The swinging cradle of a two-spindle rotary table hangs at its driven end on this shaft, which joins it to the tilt worm wheel and brake. Measured along the tilt axis from the cradle flange's face, which has a 60 H7 recess 6 mm deep and holes for twelve M8 screws on 120 mm and four on 100 mm, a lip seal for a 140 mm shaft lies at 15 to 27 mm, a preloaded crossed roller bearing, 120 x 180 x 25, at 29 to 54 mm, and then a collar, the wheel and its brake parts, all bored for a 70 mm shaft, up to 122 mm, with a 20 x 12 x 45 key centred at 93 mm and twelve M8 screws on 95 mm that pull them toward the bearing. It must carry the tilt brake's 900 N m and, with 6.86 kN on each of the cradle's two faceplates, 6.86 x (565 + 265) / 802 = 7.1 kN, with coolant outside the seal and gear oil inside; 30 a year.

Bearing, collar, wheel and brake disc slide on from the wheel's end, so the diameters step down that way: 140 mm under the seal, 119.98 for the bearing, 70 for the wheel.

The bearing comes preloaded, and a press fit would tighten it further. Its seat is therefore a slip fit and ends 0.1 mm short of the bearing, so that the collar clamps the inner ring against the 140 mm shoulder. Twelve M8 threads in the next shoulder take the wheel's screws.

At the flange a 59.98 mm spigot centres the shaft. Sixteen M8 screws carry 900 N m by friction if each clamps with 900 / (0.15 x 0.92) = 6.5 kN, where 0.92 m is the sum of their radii.

The seal comes from the flange's end, where a cone from 133 to 140 mm, 6.5 mm long, leads it on without cutting its lip.

The shaft is turned from tempered 42CrMo4, which can be hardened where the lip runs, and is ground on its seats and spigot.

The model, in FreeCAD:

```python
"""Drive trunnion."""

from math import cos, radians, sin

import FreeCAD as App
import Part
from FreeCAD import Vector

PZ = Vector(0, 0, 1)
NZ = Vector(0, 0, -1)
PITCH = {8: 1.25}


def polar(r, angle):
    return r * cos(radians(angle)), r * sin(radians(angle))


def circle(d, n, start=0):
    return [polar(d / 2, start + 360 * k / n) for k in range(n)]


def tapped(level, points, along, d, depth):
    """Cutters for tapped holes. The drill goes two pitches deeper than the tap."""
    cutters = []
    for x, y in points:
        place = Vector(x, y, level)
        cutters.append(Part.makeCylinder(d / 2, depth, place, along))
        cutters.append(Part.makeCylinder(round(d - PITCH[d], 1) / 2, depth + 2 * PITCH[d], place, along))
    return cutters


def turned_shaft(profile, feet):
    """Revolves a profile of (diameter, z), with a fillet at the foot of each shoulder."""
    points = [Vector(0, d / 2, z) for d, z in profile]
    shaft = Part.Face(Part.makePolygon(points + points[:1])).revolve(Vector(0, 0, 0), PZ, 360)
    edges = [e for e in shaft.Edges if isinstance(e.Curve, Part.Circle)
             and any(abs(e.Curve.Radius - d / 2) < 1e-4 and abs(e.Curve.Center.z - z) < 1e-4 for d, z in feet)]
    return shaft.makeFillet(ROOT_R, edges)


ROOT_R = 0.5  # in the corners of the shoulders and the key seat
BEARING_NIP = 0.1
SPIGOT_PLAY = 0.02
CRADLE_RIGHT = 312
CRADLE_TOP = 19
DRIVE_FLANGE_T = 33
DRIVE_X, DRIVE_LENGTH = 372, 132  # where the face of the bearing's housing that looks at the cradle stands along the tilt axis, and the housing's length

SPINDLE_BEARING_WIDTH = 16
TILT_BEARING_BORE, TILT_BEARING_WIDTH = 120, 25
TILT_BEARING_SLIP_SEAT = round(TILT_BEARING_BORE - 0.02, 2)  # the g5 shaft for a bearing that comes preloaded, and is held by its faces
TRUNNION_SEAL_BORE = 140
SEAL_LEAD_IN = (133, 6.5)  # DIN 3760: a cone's small end and length
KEY_WIDTH, KEY_LENGTH, KEY_IN_SHAFT = 20, 45, 7.5  # a parallel key to DIN 6885 A


def key_seat(shaft_d, middle):
    bottom = shaft_d / 2 - KEY_IN_SHAFT
    r = KEY_WIDTH / 2
    low, high = middle - KEY_LENGTH / 2 + r, middle + KEY_LENGTH / 2 - r
    a, b = Vector(bottom, r, low), Vector(bottom, r, high)
    c, d = Vector(bottom, -r, high), Vector(bottom, -r, low)
    section = Part.Wire([
        Part.LineSegment(a, b).toShape(),
        Part.Arc(b, Vector(bottom, 0, high + r), c).toShape(),
        Part.LineSegment(c, d).toShape(),
        Part.Arc(d, Vector(bottom, 0, low - r), a).toShape(),
    ])
    seat = Part.Face(section).extrude(Vector(shaft_d - bottom, 0, 0))
    return seat.makeFillet(ROOT_R, [e for e in seat.Edges if abs(e.CenterOfMass.x - bottom) < 1e-4])


TILT_BRAKE_HUB_SCREWS = circle(95, 12)
TILT_BRAKE_SHAFT_D = 70
BRAKE_FACE = 41
BEARING_H = 1
BEARING_TOP = BEARING_H + SPINDLE_BEARING_WIDTH
RING_SPIGOT = CRADLE_TOP - BEARING_TOP
TRUNNION_SPIGOT = (60, 5)
DRIVE_FLANGE_SCREWS = circle(120, 12) + circle(100, 4, 45)
TRUNNION_X = CRADLE_RIGHT + DRIVE_FLANGE_T
TILT_BEARING_END = RING_SPIGOT + TILT_BEARING_WIDTH
TRUNNION_FACE = DRIVE_X - TRUNNION_X
TRUNNION_SHOULDER, TRUNNION_END = TRUNNION_FACE + TILT_BEARING_END - BEARING_NIP, TRUNNION_FACE + DRIVE_LENGTH - BRAKE_FACE + 6
TRUNNION_KEY_AT = TRUNNION_FACE + 66
TRUNNION_FLANGE_TAPS = tapped(0, DRIVE_FLANGE_SCREWS, PZ, 8, 14)
TRUNNION_WHEEL_TAPS = tapped(TRUNNION_SHOULDER, TILT_BRAKE_HUB_SCREWS, NZ, 8, 14)

spigot_d, spigot = TRUNNION_SPIGOT
spigot_d -= SPIGOT_PLAY
seal_end = TRUNNION_FACE + RING_SPIGOT
edge = 1
profile = [
    (0, -spigot),
    (spigot_d - 2 * edge, -spigot),
    (spigot_d, -spigot + edge),
    (spigot_d, 0),
    (SEAL_LEAD_IN[0], 0),
    (TRUNNION_SEAL_BORE, SEAL_LEAD_IN[1]),
    (TRUNNION_SEAL_BORE, seal_end),
    (TILT_BEARING_SLIP_SEAT, seal_end),
    (TILT_BEARING_SLIP_SEAT, TRUNNION_SHOULDER),
    (TILT_BRAKE_SHAFT_D, TRUNNION_SHOULDER),
    (TILT_BRAKE_SHAFT_D, TRUNNION_END - edge),
    (TILT_BRAKE_SHAFT_D - 2 * edge, TRUNNION_END),
    (0, TRUNNION_END),
]
feet = [(spigot_d, 0), (TILT_BEARING_SLIP_SEAT, seal_end), (TILT_BRAKE_SHAFT_D, TRUNNION_SHOULDER)]

trunnion = turned_shaft(profile, feet)
trunnion = trunnion.cut(key_seat(TILT_BRAKE_SHAFT_D, TRUNNION_KEY_AT))
trunnion = trunnion.cut(TRUNNION_FLANGE_TAPS + TRUNNION_WHEEL_TAPS)

result = trunnion
Part.show(result)
```
